One hand lifts a bench microscope by a handle on top of its column, while the other steadies the front. Millimetres: x from the column's middle, y back from its front face, z up from its top.
- Load: the instrument with camera and attachments weighs 8.3 kg. All of it may hang here for a moment, 81 N.
- Three fingers must fit under the grip.
- The column's top is 4 thick at the front and thins to 3 at the back. On each side a notch, x 31 to 37, runs in from the open back edge, at y 40, to y 21.7. A cover closes that edge once the handle is in.
- Countersunk holes for M3 screws from above lie at x ±37.3, y 14.5.
- Under the top, the space from x 31.2 to 42 on each side is free down to z -20.
- The focus slide and its rack rise through a slot in the top: x ±14, back to y 21.9, and up to z 59 when the head is at its highest.
- The instrument goes under a shelf 115 above the column's top.
- 2,500 a year.

With 81 N on the handle, the screws shouldn't be what holds it. So the feet lie under the column's top and reach forward of the legs, and lifting presses them up against it. The legs enter the notches from behind, and two M3 screws keep the handle in place.

It is an A380 die casting, which gives arch, feet and grip in one piece; only the two threads are cut. The arch rises 89 mm above the column, which leaves 26 mm under the shelf. Its opening is about 61 mm wide and 85 mm high.

The focus slide sets that height. An arch of 28 mm would be enough for the fingers alone, but with the head up the slide's rack would stand 0.9 mm in front of its grip: three fingers couldn't close round it, and the rising slide could pinch a fingertip against the bar. Here the bar's underside is 85 mm above the column and the slide stops at 59, so 26 mm stay free for three fingers wherever the head is. ISO 13854 asks for 25 mm where a finger mustn't be crushed.

The bar is 4.1 mm thick, with five grooves 0.6 mm deep on the inside for grip, so 3.5 mm remains. Taken as a simple beam over 65 mm, it carries 81 x 65 / 4 = 1,320 N mm. On a section of 16 x 3.5 mm that is about 40 MPa, which is low for this alloy. The band narrows from 18 mm at the feet to 16 mm at the top, as draft: 0.6° a side, which will do on outside faces.

Tall legs also feel a push at the grip. With 20 N sideways, each leg bends under 10 x 90 = 900 N mm, about 19 MPa on 17 x 4.1 mm. With 20 N forward, the feet lever on their back edge, and the two screws 24 mm ahead of it share 20 x 90 / 24 = 75 N. With 20 N backward, the feet lever on their front edge, only 5 mm ahead of the screws, which then share 20 x 90 / 5 = 360 N. That is 180 N each, still little for M3.

The part in build123d (millimetres):

```python
"""Handle, drawn in its place on the microscope: the column's front face is at y 145 and its top at z 285."""

from functools import cache
from build123d import *

SIDES = (1, -1)  # right, left
CUT = Mode.SUBTRACT
PITCH = {2: 0.4, 2.5: 0.45, 3: 0.5, 4: 0.7, 5: 0.8, 6: 1, 7: 0.75, 22: 0.5, 26: 1}
DRAFT = 1.5
WALL = 3


def hole(place, d, depth, tap=False, ream=False, sink=0):
    return dict(place=place, d=d, depth=depth, tap=tap, ream=ream, sink=sink)


STAGE = 35
COLUMN_Y = 145
COLUMN_HALF = 45
COLUMN_TOP = 285
HANDLE_Y, HANDLE_HALF, HANDLE_TOP, HANDLE_W, HANDLE_T = 176, 36, 374, 18, 3.5  # fingers fit between the bar and the raised focus slide, whose top reaches 344
HANDLE_SCREWS = [Pos(s * 37.3, 159.5, COLUMN_TOP) for s in SIDES]


def prism(place, points, height, taper=0, radius=0):
    """A polygon of (x, y) or (x, y, corner radius), raised from a plane and narrowing by the taper."""
    if sum(a[0] * b[1] - a[1] * b[0] for a, b in zip(points, [*points[1:], points[0]])) < 0:
        points = points[::-1]
    with BuildPart() as body:
        with BuildSketch() as plan:
            Polygon(*[p[:2] for p in points], align=None)
            for p in points:
                if r := p[2] if len(p) > 2 else radius:
                    fillet(plan.vertices().sort_by_distance((*p[:2], 0))[0], r)
        extrude(amount=height)
        if taper:
            draft(body.faces().filter_by(Axis.Z, reverse=True), Plane.XY, taper if height > 0 else -taper)
    return place * body.part


def rect(x0, x1, y0, y1):
    return [(x0, y0), (x1, y0), (x1, y1), (x0, y1)]


def both(half):
    """A right half outline, completed by its mirror image."""
    return [*half, *[(-p[0], *p[1:]) for p in half[::-1]]]


def front(y):
    """The plane (x, z) at y; heights run toward the viewer."""
    return Plane.XZ.offset(-y)


def turned(outer, inner=()):
    with BuildPart() as body:
        with BuildSketch(Plane.XZ):
            Polygon(*[(d / 2, z) for d, z in (*outer, *(inner or [(0, outer[0][1]), (0, outer[-1][1])])[::-1])], align=None)
        revolve(axis=Axis.Z)
    return body.part


def hole_form(place, d, depth, tap, ream, sink):
    """It ends in the drill's point; under a thread the core hole runs on for three pitches."""
    pitch = PITCH[d] if tap else 0
    mouth = [(sink + 0.6, 0.3), (d, (d - sink) / 2)] if sink else [(d, 0.6)]
    core = [(d - pitch, -depth), (d - pitch, -depth - 3 * pitch)] if tap else []
    return place * turned([*mouth, (d, -depth), *core], [(0, mouth[0][1]), (0, -depth - 3 * pitch - 0.3 * (d - pitch))])


def sunk(places, depth):
    return [p * Pos(0, 0, -depth) for p in places]


@cache
def column_form(inset=0, floor=0, roof=0):
    return prism(front(COLUMN_Y + inset), both([(COLUMN_HALF - inset, STAGE + floor), (COLUMN_HALF - inset, COLUMN_TOP - roof, 4 - inset)]), -60, -DRAFT)


HANDLE_HOLES = [hole(p, 3, 7, tap=True) for p in sunk(HANDLE_SCREWS, 3)]
HANDLE_FOOT = COLUMN_TOP - 8.5


def handle_band():
    return prism(Pos(0, HANDLE_Y, HANDLE_FOOT), rect(-42.2, 42.2, -HANDLE_W / 2, HANDLE_W / 2), 100, 0.6)


def handle_arch(inset):
    return prism(front(200), both([(HANDLE_HALF + 0.3 - inset, HANDLE_FOOT), (HANDLE_HALF - 1.5 - inset, HANDLE_TOP - inset, 8 - inset)]), 50) & handle_band()


def cast_handle():
    with BuildPart() as handle:
        for s in SIDES:  # the feet lie under the column's roof
            add(prism(Pos(0, 0, HANDLE_FOOT), rect(s * 32.3, s * 42, 154.5, HANDLE_Y + 8), 8, DRAFT) & column_form(WALL, 6, 4))
        add(handle_arch(0))
        add(handle_arch(HANDLE_T + 0.6), mode=CUT)
        for k in range(-2, 3):  # grip grooves, only under the bar, so that the die's core draws down between the legs
            add(prism(Pos(0, HANDLE_Y + 3 * k, HANDLE_TOP - HANDLE_T - 1), rect(-26, 26, -0.6, 0.6), 1, 5), mode=CUT)
    return handle.part


blank = cast_handle()
holes = HANDLE_HOLES

with BuildPart() as body:
    add(blank)
    add([hole_form(**h) for h in holes], mode=CUT)

result = body.part
```
